A hook on a pet gate's door drops over a stud on the post beside it, and the stud is the part wanted here. Heights count from the post's front face. The hook is 1.52 mm thick and lies from 2.0 to 3.5 mm; its slot is 8.6 mm wide and its closed end comes to rest 2.5 mm above the stud's axis. The door may stand up to 1.6 mm in or out when the hook comes down, and has to be drawn into line. A hinge leaf begins 6.5 mm from the axis, and when the gate folds another panel closes to 6.2 mm above the face. One 2.5 mm countersunk wood screw with a 5 mm head is available on the axis. A dog pushes or pulls on the hook with up to 25 N along that axis. Indoor use with some damp; 40,000 a year.

The hook must be caught from both sides, so the stud is a spool with a groove. A groove is an undercut that a heading die cannot release. The spool is therefore turned from 12 mm free-cutting steel bar, 11SMnPb30, and zinc plated. At 12 mm across it clears the hinge leaf by 0.5 mm, and at 5.75 mm high it clears the folded panel by 0.45 mm.

The groove's neck is 5 mm, to suit the slot's end. The groove is 2.2 mm wide from 1.7 mm above the face, so the hook has 0.3 to 0.4 mm free on each side. Out to 9 mm diameter its flanks are flat, so a push on the door does not wedge the hook out. Beyond that they cone out to 4.8 mm, which catches a hook 1.6 mm off either way.

A 2.7 mm bore with a 90 degree countersink sets the screw flush. The neck keeps 14 mm² of steel, so 25 N alone pulls on it with under 2 MPa. But the hook bears on one side of the neck, up to 4.5 mm from the axis, and so bends it with up to 113 N·mm. On a section modulus of 11.2 mm³ that adds 10 MPa, which makes about 12 MPa in all. The drawn bar yields at over 300 MPa.

The part in FreeCAD (millimetres):

```python
"""Keeper."""

import FreeCAD as App
import Part
from FreeCAD import Vector

CLEAR_D = 2.7
HEAD_D = 5
BUSH_D = 5
BUSH_L = 2.25
FLANGE_T = 1.5
WASHER_T = 2
STUD_H, KEEPER_D = WASHER_T + BUSH_L + FLANGE_T, 12
GROOVE_Z, GROOVE_W = WASHER_T - 0.3, 2.2  # the keeper's groove, in the hook's plane
LAND_D, LEAD_IN = 9, 1.3  # its flanks are flat where the hook bears, and coned further out

rim, land, neck, upper = KEEPER_D / 2, LAND_D / 2, BUSH_D / 2, GROOVE_Z + GROOVE_W
bore, head = CLEAR_D / 2, HEAD_D / 2

# half section, with the screw's bore and its 90 degree countersink
section = [(bore, 0), (rim, 0), (rim, GROOVE_Z - LEAD_IN), (land, GROOVE_Z), (neck, GROOVE_Z), (neck, upper),
           (land, upper), (rim, upper + LEAD_IN), (rim, STUD_H), (head, STUD_H), (bore, STUD_H - (head - bore)),
           (bore, 0)]
profile = Part.Face(Part.makePolygon([Vector(x, 0, z) for x, z in section]))

result = profile.revolve(Vector(0, 0, 0), Vector(0, 0, 1), 360)
Part.show(result)
```
